- Left side of a robot's sealed hull. Datum: front axle; y rearward, z up.
- Occupies x 142.6–150.6, between the end walls' ends and a detachable track unit; y 92–680, z −41 to 45.
- End walls: flush M4 at y 97 and 675, z −24 and 28. Deck beam: flush M3 at (415, 41).
- Track spigots, 20 mm, at y 218 and 380, z 24. They enter 42 mm wide blocks inside, each on two M4 at ±16.5.
- Two 7 mm screw heads on the track unit stand 0.6 proud at (637, ±22) and slide 10 forward, 3 back.
- A plug well fills y 431–607 above z 16; M3 at y 464 and 574.
- Lid M3: y 97, 175, 253, 331, 409, 421, 620, 675. Floor M3: eleven, y 97–675.
- 1.6 kN vertical per spigot. Five a year.

The 8 mm between neighbours is the plate thickness, and 6061 is milled down from there. Pockets are cut from the track side to a 2 mm skin. That saves weight and also gives the two sliding screw heads a 6 mm deep space to move in.

Beside and above each spigot the wall keeps its full thickness, for 23 mm to either side, since the blocks' screws pass 1.6 kN into it there. The spigot holes are 22 mm, so the blocks locate the 20 mm spigots and the wall never does.

All screws from the track side are countersunk, because the track unit lies flat on this face. Rails of 8 mm remain along the edges for the M3 threads. The lid holes are blind, 6 mm deep, to keep rain out.

The notch for the plug well has 0.2 mm of play at each end. A further pocket runs below it and below both spigots, leaving an 8 mm rail under the well for its two screws.

The part in CadQuery (millimetres):

```python
"""Left wall."""

import cadquery as cq

PLATE = 3.42
LID_THREAD = 4.5
RAIL_HOLE_DEPTH = LID_THREAD + 1.5  # for the lid screws in the walls: the drill's point stays inside the rail
CLEAR = {3: 3.4, 4: 4.5, 5: 5.5, 6: 6.6, 8: 9}


def moved(points, du, dv=0):
    return [(u + du, v + dv) for u, v in points]


TRACK_X = 200
TRACK_GAP = 92
TRACK_IN = TRACK_X - TRACK_GAP / 2
HULL_X = TRACK_IN - PLATE
SPIGOT_YS = (218, 380)
SPIGOT_Z = 24
SPIGOT_D = 20
HULL_FRONT, HULL_REAR, WALL_LOW, WALL_TOP, SIDE_WALL, END_WALL, WALL_SKIN, RAIL = 92, 680, -41, 45, 8, 10, 2, 8
HULL_IN, RAIL_X = HULL_X - SIDE_WALL, HULL_X - SIDE_WALL / 2
FRONT_Y, REAR_Y = HULL_FRONT + END_WALL / 2, HULL_REAR - END_WALL / 2
END_BOLT_ZS = (-24, 28)
DECK_SEAM = 415
BEAM_T = 8
SEAM_ROW = 6
WELL_FRONT = 438
WELL_REAR = 600
WELL_FLOOR = 19
WELL_WALL = 7
WELL_BASE = 3
WELL_Y = (WELL_FRONT + WELL_REAR) / 2
WELL_BOLT_YS = (WELL_Y - 55, WELL_Y + 55)
SOCKET_BLOCK_HALF = 21
SOCKET_FLOAT = 1
SOCKET_BOLTS = [(-16.5, SPIGOT_Z), (16.5, SPIGOT_Z)]
FRONT_RAIL_YS = [FRONT_Y + k * (DECK_SEAM - SEAM_ROW - FRONT_Y) / 4 for k in range(5)]
REAR_RAIL_YS = (DECK_SEAM + SEAM_ROW, 620, REAR_Y)
FLOOR_RAIL_YS = [FRONT_Y + k * (REAR_Y - FRONT_Y) / 10 for k in range(11)]


def block(start, end, y, z):
    """A rectangle from y[0] to y[1] and z[0] to z[1], extruded along X from start to end."""
    return (
        cq.Workplane("YZ", origin=(start, 0, 0))
        .center(sum(y) / 2, sum(z) / 2)
        .rect(y[1] - y[0], z[1] - z[0])
        .extrude(end - start)
    )


def pocket(floor, y, z, radius):
    return block(floor, HULL_X, y, z).edges("|X").fillet(radius)


def countersunk(wall, size, points):
    """Clearance holes for ISO 10642 screws, whose heads lie flush."""
    face = cq.Workplane("YZ", origin=(HULL_X, 0, 0))
    return wall.copyWorkplane(face).pushPoints(points).cskHole(CLEAR[size], 2.24 * size + 0.06, 90)


def rail_holes(wall, top, depth, ys):
    """Holes of 3 mm down from the height "top", along the middle of the wall."""
    plane = cq.Workplane("XY", origin=(RAIL_X, 0, top))
    return wall.copyWorkplane(plane).pushPoints([(0, y) for y in ys]).hole(3, depth)


def side_wall():
    """The wall on the +x side. Its pockets face the track unit and clear the screw heads there."""
    low, high, floor, notch = WALL_LOW + RAIL, WALL_TOP - RAIL, HULL_IN + WALL_SKIN, WELL_FLOOR - WELL_BASE
    well_front, well_rear = WELL_FRONT - WELL_WALL, WELL_REAR + WELL_WALL
    wall = block(HULL_IN, HULL_X, (HULL_FRONT, HULL_REAR), (WALL_LOW, WALL_TOP))
    wall = wall.cut(pocket(HULL_IN, (well_front - 0.2, well_rear + 0.2), (notch, WALL_TOP + 10), 4))
    land = SOCKET_BLOCK_HALF + 2
    for start, end in ((HULL_FRONT + 18, SPIGOT_YS[0] - land), (SPIGOT_YS[0] + land, SPIGOT_YS[1] - land), (well_rear + 8, HULL_REAR - 16)):
        wall = wall.cut(pocket(floor, (start, end), (low, high), 6))
    wall = wall.cut(pocket(floor, (SPIGOT_YS[0] - land - 12, well_rear), (low, notch - RAIL), 6))
    wall = (
        wall.copyWorkplane(cq.Workplane("YZ", origin=(HULL_X, 0, 0)))
        .pushPoints([(y, SPIGOT_Z) for y in SPIGOT_YS])
        .hole(SPIGOT_D + 2 * SOCKET_FLOAT)
    )
    wall = countersunk(wall, 4, [(y, z) for y in (FRONT_Y, REAR_Y) for z in END_BOLT_ZS] + [p for y in SPIGOT_YS for p in moved(SOCKET_BOLTS, y)])
    wall = countersunk(wall, 3, [(DECK_SEAM, WALL_TOP - BEAM_T / 2)])
    wall = rail_holes(wall, WALL_TOP, RAIL_HOLE_DEPTH, (*FRONT_RAIL_YS, *REAR_RAIL_YS))
    wall = rail_holes(wall, notch, 6.5, WELL_BOLT_YS)
    return rail_holes(wall, WALL_LOW + 6, 6, FLOOR_RAIL_YS)


result = side_wall()
```
